Four uprights hold the top frame of a robot's cargo box 440 mm above its floor, one at each corner. Floor and frame are 3 mm sheet, and one M5 x 16 screw comes through each, on the upright's axis. A hand pushing on the robot's head puts up to 60 N sideways into the top frame, and the gap between the box's liner and its outer shell is about 35 mm at the corners; with dry indoor use, the shop needs 800 a year.

A standard 20 x 20 mm aluminium profile with four 6 mm slots fits the corner gap and only needs sawing to 440 mm. Its 4.2 mm core hole is already the tapping size for M5, so each end is simply tapped 16 mm deep. The screw reaches 13 mm into it after the 3 mm sheet.

If the four uprights take the push alone, each gets 15 N at the top, or 6.6 N m at its foot. Levered over half the profile's width, 10 mm, that pulls on the screw with 660 N, which an M5 carries easily.

The square end gives the sheet a flat seat 20 mm wide, and that seat is what keeps the upright standing straight. Cut length and squareness therefore matter more than anything else on this piece: four equal posts keep the top frame flat.

CAD program (build123d, mm):

```python
"""Post."""

from build123d import *

WALL = 3  # all shells
BAND_TOP = 348
BOX_TOP = 812
FLOOR_Z = BAND_TOP + WALL
FLOOR_T = 3
POST = 20
HATCH_FRAME_T = 12
TOP_FRAME_Z = BOX_TOP - WALL - HATCH_FRAME_T - FLOOR_T
POST_L = TOP_FRAME_Z - FLOOR_Z - FLOOR_T
UP = (0, 0, 1)


def both_sides(half):
    """A closed outline from its half at +y."""
    return half + [(x, -y) for x, y in reversed(half) if y]


def polygon(points, radius=0):
    face = Face(Wire.make_polygon(points))
    face = face.fillet_2d(radius, face.vertices()) if radius else face
    return face if face.normal_at().Z > 0 else -face


def cut_holes(plane, points, d, depth=None):
    """Holes in the part being built: through all, or depth to each side of the plane."""
    with Locations(*[plane * Pos(*p) for p in points]):
        Cylinder(d / 2, 2 * (depth or 1000), mode=Mode.SUBTRACT)


POST_CORE, POST_TAP = 4.2, 16


def post_section():
    """20 x 20 profile with four 6 mm slots."""
    half = [(POST / 2 + 1, 3), (8.2, 3), (8.2, 5.5), (6.6, 5.5), (4, 2.9)]
    with BuildSketch() as section:
        Rectangle(POST, POST)
        with PolarLocations(0, 4):
            add(polygon(both_sides(half)), mode=Mode.SUBTRACT)
    return section.face()


with BuildPart() as post:
    extrude(post_section(), amount=POST_L, dir=UP)
    Hole(POST_CORE / 2)
    for z in (0, POST_L):
        cut_holes(Plane.XY.offset(z), [(0, 0)], 5, POST_TAP)

result = post.part
```
